Please design the front tie between the two landing legs of a 100 kg spraying drone. It keeps the legs from spreading, and people will grab it when they move the aircraft.

Take the bar's middle as datum, x across the aircraft. At each end a split clamp grips a 20 mm round. The clamps' mouths are 298 mm apart and their floors 389 mm. Inside each clamp, at x ±169.2, two opposed pegs of 5.8 mm reach 2 mm below the bar's surface. Their common axis is square to the bar and drops 32° toward the rear; it is the same at both ends.

Loads: 300 N of pull in a hard landing, or 300 N by hand at mid-span. It works outdoors among farm chemicals. Quantity: 3,000 a year.

The clamps fix the outside at 20 mm, so wall and material remain to be chosen. Hand load decides them: 300 N over 298 mm gives 22.4 N m at mid-span. A 1.5 mm wall has a section modulus of 375 mm³, hence 60 MPa, which is low for 6061-T6. A solid bar would weigh 3.6 times as much for no need.

The length is 388 mm, 1 mm less than the room between the clamp floors. Holes of 6.2 mm go right through both walls at x ±169.2 and give the pegs 0.2 mm of play a side. In landing, 300 N on two pegs and 1.5 mm walls presses with only 17 MPa.

Both holes point the same way, so the tube is sawn and then drilled in one jig without being turned. Anodising protects it from the spray.

CAD program (build123d, mm):

```python
"""Front crossbar."""

import math
from build123d import *

X, Y, Z = Vector(1, 0, 0), Vector(0, 1, 0), Vector(0, 0, 1)
CUT = Mode.SUBTRACT
BOTH = (1, -1)
CLEAR = {3: 3.4, 4: 4.5, 5: 5.5, 6: 6.6}
SIDE_SCREW_Y = (228, 172)
LEG_D = 28
LEG_LEAN = 9
SKID_X = 262
LEG_Y = sum(SIDE_SCREW_Y) / 2
LEG_RAKE = 32
LEG_KNEES = {-1: 378, 1: 468}
LEG_TOES = {end: LEG_Y + knee * math.tan(math.radians(LEG_RAKE)) for end, knee in LEG_KNEES.items()}
BAR_D, BAR_WALL, BAR_HEIGHTS, BAR_GAP = 20, 1.5, {-1: 325, 1: 235}, 17  # front, rear
TEE_PEG = 42
RADAR_BOLT_X = 35


def sin(angle):
    return math.sin(math.radians(angle))


def cos(angle):
    return math.cos(math.radians(angle))


def tan(angle):
    return math.tan(math.radians(angle))


def rect(u0, u1, v0, v1, r=0):
    return [(u0, v0, r), (u1, v0, r), (u1, v1, r), (u0, v1, r)]


def sketch(corners, way="z", level=0):
    """A face across x (u, v = y, z), across y (x, z) or across z (x, y)."""
    points = [Vector({"x": (level, u, v), "y": (u, level, v), "z": (u, v, level)}[way]) for u, v, *_ in corners]
    bends = []
    for k, (p, c) in enumerate(zip(points, corners)):
        a, b = (points[k - 1] - p).normalized(), (points[(k + 1) % len(points)] - p).normalized()
        r, half = c[2] if c[2:] else 0, a.get_angle(b) / 2
        bends.append((p + a * (r / tan(half)), p + (a + b).normalized() * (r / sin(half) - r), p + b * (r / tan(half))) if r else (p,))
    edges = []
    for this, after in zip(bends, [*bends[1:], bends[0]]):
        if len(this) == 3:
            edges.append(Edge.make_three_point_arc(*this))
        if (after[0] - this[-1]).length > 1e-5:
            edges.append(Edge.make_line(this[-1], after[0]))
    return Face(Wire(edges))


def bore(at, along, d, depth, **more):
    return {"at": Vector(at), "along": Vector(along), "d": d, "depth": depth, **more}


def drill(holes):
    tools = []
    for h in holes:
        r, deep = h["d"] / 2, h["depth"]
        wide, long = h.get("tap", h.get("ream", 0)) / 2, h.get("tap_depth", deep - 0.5)
        mouth = [(wide, 0), (wide, long), (r, long)] if wide else [(r, 0)]
        shape = Solid.revolve(sketch([(0, 0), *mouth, (r, deep), (0, deep + 0.6 * r)], "y"), 360, Axis.Z)
        tools.append(Plane(h["at"], z_dir=h["along"]) * shape)
    add(tools, mode=CUT)


def spot(place, *point):
    return (place * Pos(*point)).position


def way(place, direction):
    return spot(place, direction) - place.position


def leg_frame(side):
    """x aft along the skid, y up the loop."""
    return Plane((side * SKID_X, 0, LEG_D / 2), x_dir=Y, z_dir=(cos(LEG_LEAN), 0, side * sin(LEG_LEAN))).location


def tee_frame(side, end):
    """y up the leg, x toward the other leg."""
    knee, toe = spot(leg_frame(side), end * LEG_Y, LEG_KNEES[end]), spot(leg_frame(side), end * LEG_TOES[end], 0)
    up = (knee - toe).normalized()
    across = (-side * X).cross(up).normalized()
    return Plane(toe + (knee - toe) * (BAR_HEIGHTS[end] / LEG_KNEES[end]), x_dir=up.cross(across), z_dir=across).location


BAR_L = {end: round(2 * (tee_frame(1, end).position.X - BAR_GAP)) for end in BOTH}


def bar_holes(end):
    tee = tee_frame(1, end)
    pegs = [bore(X * s * (tee.position.X - TEE_PEG) + way(tee, Z) * BAR_D / 2, way(tee, -Z), 6.2, BAR_D + 2) for s in BOTH]
    return pegs + [bore((s * RADAR_BOLT_X, 0, BAR_D / 2), -Z, CLEAR[4], BAR_D + 2) for s in BOTH if end > 0]


end = -1

with BuildPart() as bar:
    revolve(sketch(rect(-BAR_L[end] / 2, BAR_L[end] / 2, BAR_D / 2 - BAR_WALL, BAR_D / 2)), Axis.X)
    drill(bar_holes(end))

result = bar.part
```
